- Holds an ultrasonic distance sensor on a printer's nose, aimed squarely at the wall.
- One stands on top of the nose and one hangs below, so it must work either way up.
- Base: flat steel sheet, 1.2 mm thick, reached from its inner side.
- Sensor: M18 x 1 plastic barrel, 52 mm of thread, with one lock nut 24 mm across flats behind the holder. Its axis lies 18 mm off the sheet; on top, that is level with the cable's port.
- The sensor must be adjustable along its axis and must not shake loose while the nose sweeps up and down at 0.6 m/s.
- Weight carried: about 50 g.
- Ink mist and cleaning fluid may reach it.
- 600 a year, two on each machine.

The sensor's own thread can do the adjusting: tapped M18 x 1, the holder moves it 1 mm a turn and keeps it parallel to the base.

The block is milled from 6061-T6 bar, 28 x 28 mm and 32 mm high. With the axis at 18 mm, this leaves 5 mm of wall at the sides and top and 9 mm below. A 28 mm length gives the barrel a long thread, so it cannot tilt.

Two M3 threads in the base, 21 mm apart, take screws from inside the nose. They stand to either side of the bore, with 6 mm of full thread. Nothing depends on gravity, so the block works upside down.

An M5 set screw through the 5 mm top wall locks the sensor, in addition to its nut. It is of nylon: a steel one would dent the plastic barrel's thread, which would then bind in the holder when the sensor is adjusted. Nylon bears only light tightening, so the nut does most of the holding. The top corners are rounded to 6 mm. Powder coating protects the outside.

The model, in build123d:

```python
"""Sensor holder."""

from functools import cache
from build123d import *

SKIN_T = 1.2
PITCH = {3: 0.5, 4: 0.7, 5: 0.8, 6: 1, 8: 1.25}
HEAD_LOW = 218
NOSE_TOP = 342
SENSOR_X, SENSOR_Y, SENSOR_RISE, HOLDER_SIZE = -283, (-146, -137), 18, (28, 28, 32)
WAY = {"+x": (1, 0, 0), "-x": (-1, 0, 0), "+y": (0, 1, 0), "-y": (0, -1, 0), "+z": (0, 0, 1), "-z": (0, 0, -1)}
CUT = Mode.SUBTRACT
BOTH = (-1, 1)
STANDING = (Align.CENTER, Align.CENTER, Align.MIN)


def about(middle, size):
    return middle - size / 2, middle + size / 2


def across(axis, at):
    """The sketch plane square to an axis; its coordinates are the other two, in the order x, y, z."""
    return {"x": Plane.YZ.offset(at), "y": Plane.XZ.offset(-at), "z": Plane.XY.offset(at)}[axis]


def prism(axis, span, sketch, mode=Mode.ADD):
    extrude(across(axis, min(span)) * sketch, amount=abs(span[1] - span[0]), dir=WAY["+" + axis], mode=mode)


def outline(points, radius=0):
    """A polygon with rounded corners; a third number is that corner's own radius."""
    corners = [p[:2] for p in points]
    if sum(a[0] * b[1] - a[1] * b[0] for a, b in zip(corners, corners[1:] + corners[:1])) < 0:
        corners.reverse()
    with BuildSketch() as sketch:
        Polygon(*corners, align=None)
        for point in points:
            if r := point[2] if len(point) > 2 else radius:
                fillet(sketch.vertices().sort_by_distance(point[:2])[0], r)
    return sketch.sketch


def discs(points, d):
    with BuildSketch() as sketch:
        with Locations(*points):
            Circle(d / 2)
    return sketch.sketch


def rod(axis, span, d, at=(0, 0), mode=Mode.ADD):
    prism(axis, span, discs([at], d), mode)


def turned(profile, mode=Mode.ADD):
    """Revolves (radius, z) corners about z."""
    revolve(Plane.XZ * outline(profile), Axis.Z, mode=mode)


def facing(way, points, along=None, frame=Location()):
    """Places whose z looks the given way: a screw's head stands on each. along, if given, is the way their x looks."""
    x_dir = WAY[along or ("+y" if way[1] == "x" else "+x")]
    return [frame * Plane(p, x_dir, WAY[way]).location for p in points]


def sunk(places, depth):
    return [p * Pos(0, 0, -depth) for p in places]


def local(frame, places):
    return [frame.inverse() * p for p in places]


def drill(places, d, depth, start=0):
    with Locations(*sunk(places, start + depth)):
        Cylinder(d / 2, depth, align=STANDING, mode=CUT)


def tap(places, d, depth, start=0):
    """A blind thread, with three pitches of tap drill and the drill's point under it."""
    core, bottom = (d - PITCH[d]) / 2, depth + 3 * PITCH[d]
    with BuildPart() as hole:
        turned([(0, 0), (d / 2, 0), (d / 2, -depth), (core, -depth), (core, -bottom), (0, -bottom - 0.6 * core)])
    with Locations(*sunk(places, start)):
        add(hole.part, mode=CUT)


NOSE_FACES = ((NOSE_TOP, Rot(0, 0, 0)), (HEAD_LOW, Rot(180, 0, 0)))  # on top of the nose, and upside down under it
HOLDERS = [Pos(SENSOR_X, y, z) * turn for y, (z, turn) in zip(SENSOR_Y, NOSE_FACES)]
HOLDER_SCREWS = [p for holder in HOLDERS for p in facing("-z", [(0, k * 10.5, -SKIN_T) for k in BOTH], frame=holder)]
SENSOR_SCREWS = [p * Pos(4, 0, HOLDER_SIZE[2]) for p in HOLDERS]


@cache
def make_sensor_holder():
    with BuildPart() as holder:
        length, width, height = HOLDER_SIZE
        prism("x", about(0, length), outline([(-width / 2, 0), (width / 2, 0), (width / 2, height, 6), (-width / 2, height, 6)]))
        rod("x", about(0, length), 18, (0, SENSOR_RISE), CUT)  # M18 x 1
        tap(local(HOLDERS[0], HOLDER_SCREWS[:2]), 3, 6, SKIN_T)
        drill(local(HOLDERS[0], SENSOR_SCREWS[:1]), 5, height - SENSOR_RISE)  # M5, for a nylon set screw
    return holder.part


result = make_sensor_holder()
```
